A small hub on the tail of a robot joint's motor shaft has to drive the brake disc and carry a code ring carrier. Take the rear bearing's rear face as zero and measure rearward.

- Shaft: hollow steel, Ø25.01 outside and Ø22 inside, ending at 4.8 mm. The shaft has no key here.
- Bearing: inner ring 25 mm bore, about 28.5 mm over its land; the hub seats on it.
- Fixed parts around it: a wave spring, bore 32.6, from 0 to 1.5 mm; a lip, bore 33.5, to 2.5 mm; a plate, bore 34, to 4.7 mm.
- Brake disc: 1 mm thick, lying from 5.2 to 6.2 mm. It floats axially and is slid on from the rear. Its opening will be cut to suit.
- Carrier: seats at 6.8 mm, with a Ø24.94 spigot entering 1.5 mm. Four M2 screws on Ø28.5, at 45° and every 90° on, reach 3.3 mm in.

It passes 1.6 Nm, hot or cold. 600 a year.

With no key, the hub holds by a press fit. Its bore is ground to Ø24.97, 0.04 mm under the shaft. By the thick-cylinder formula that gives about 22 MPa; over some 4 mm of length, at a friction of 0.12, it holds about 10 Nm against 1.6 Nm. 42CrMo4 expands like the steel shaft, so the grip lasts when hot.

The disc is driven by four flats, 29 mm apart on a Ø32 body. The flats face 0° and 90°, and the M2 threads lie in the corners between them. Behind a flat, a thread would break out: it reaches radius 15.25, and the flat is at 14.5. A 0.5 mm chamfer leads the disc on.

The front 1.8 mm is a Ø28.6 nose. It bears on the bearing's inner ring only and stays well inside the wave spring. The hub is turned and milled, then blackened before the bore is ground.

CAD program (CadQuery, mm):

```python
"""Rotor hub. Drives the brake disc by four flats, which the disc slides onto from behind. Steel like its shaft, so that it stays tight when hot.

The part stands on the carrier's seat: z = 0 lies 6.8 mm behind the bearing's rear face, and z points forward, to the bearing.
The Z_ names are heights over the joint's rear face, which lies 32 mm behind the bearing's.
"""

import math
import cadquery as cq

HUB_PRESS = 0.04
SEAT = 0.01  # k5 journal under a bearing's inner ring
EDGE, LEAD = 0.2, 0.3  # broken edge, lead-in
PITCH = {2: 0.4, 2.5: 0.45, 3: 0.5}
HUB_H = 6
COVER_H = 21
Z_SEAM = HUB_H + COVER_H
REAR_BEARING = (25, 37, 7)
SKIRT_H = 5
Z_SHELF = Z_SEAM + SKIRT_H
YOKE_LIP_T = 1
EAR_T = 2.5
AIR_GAP = 0.2
ARMATURE_T = 2
LINING_T = 0.5
BRAKE_CORE_T = 1
WAVE_SPRING_H = 1.5
DRIVE_HUB_D, DRIVE_HUB_AF, DRIVE_NOSE_D, DRIVE_HUB_BORE, FLATS_LEAD = 32, 29, 28.6, REAR_BEARING[0] + SEAT - HUB_PRESS, 0.5
Z_POLE = Z_SHELF - EAR_T
Z_WAVE_SPRING = Z_POLE + YOKE_LIP_T
Z_REAR_BEARING = Z_WAVE_SPRING + WAVE_SPRING_H
Z_ARMATURE = Z_POLE - AIR_GAP - ARMATURE_T
Z_BRAKE_CORE = Z_ARMATURE - LINING_T - BRAKE_CORE_T
Z_FLATS, Z_NOSE = Z_BRAKE_CORE - FLATS_LEAD - 0.1, Z_WAVE_SPRING - 0.3
CARRIER_THREAD, CARRIER_DRILL = 3.9, 4.6


def polar(radius, angle, offset=0):
    """The point at that radius and angle, moved sideways by offset."""
    c, s = math.cos(math.radians(angle)), math.sin(math.radians(angle))
    return radius * c - offset * s, radius * s + offset * c


def circle_of(diameter, count, start=0):
    return [polar(diameter / 2, start + 360 * k / count) for k in range(count)]


CARRIER_BCD = 28.5
CARRIER_HOLES = circle_of(CARRIER_BCD, 4, 45)


def holes(places, diameter, low, high):
    """Upright cutters for holes between two heights."""
    return cq.Workplane("XY", origin=(0, 0, low)).pushPoints(places).circle(diameter / 2).extrude(high - low)


# Round body with four flats
hub = (
    cq.Workplane("XY")
    .circle(DRIVE_HUB_D / 2)
    .extrude(Z_NOSE - Z_FLATS)
    .intersect(cq.Workplane("XY").rect(DRIVE_HUB_AF, DRIVE_HUB_AF).extrude(Z_NOSE - Z_FLATS))
    .faces("<Z").edges().chamfer(FLATS_LEAD)
)

# Nose against the bearing
hub = (
    hub.faces(">Z").workplane(origin=(0, 0, 0))
    .circle(DRIVE_NOSE_D / 2)
    .extrude(Z_REAR_BEARING - Z_NOSE)
    .faces(">Z").edges().chamfer(EDGE)
)

# Bore with a lead-in at both ends
hub = (
    hub.faces(">Z").workplane(origin=(0, 0, 0))
    .hole(DRIVE_HUB_BORE)
    .edges("%CIRCLE").edges(cq.selectors.RadiusNthSelector(0)).chamfer(LEAD)
)

# Carrier's screws
hub = (
    hub.cut(holes(CARRIER_HOLES, 2, 0, CARRIER_THREAD))
    .cut(holes(CARRIER_HOLES, 2 - PITCH[2], 0, CARRIER_DRILL))
)

result = hub
```
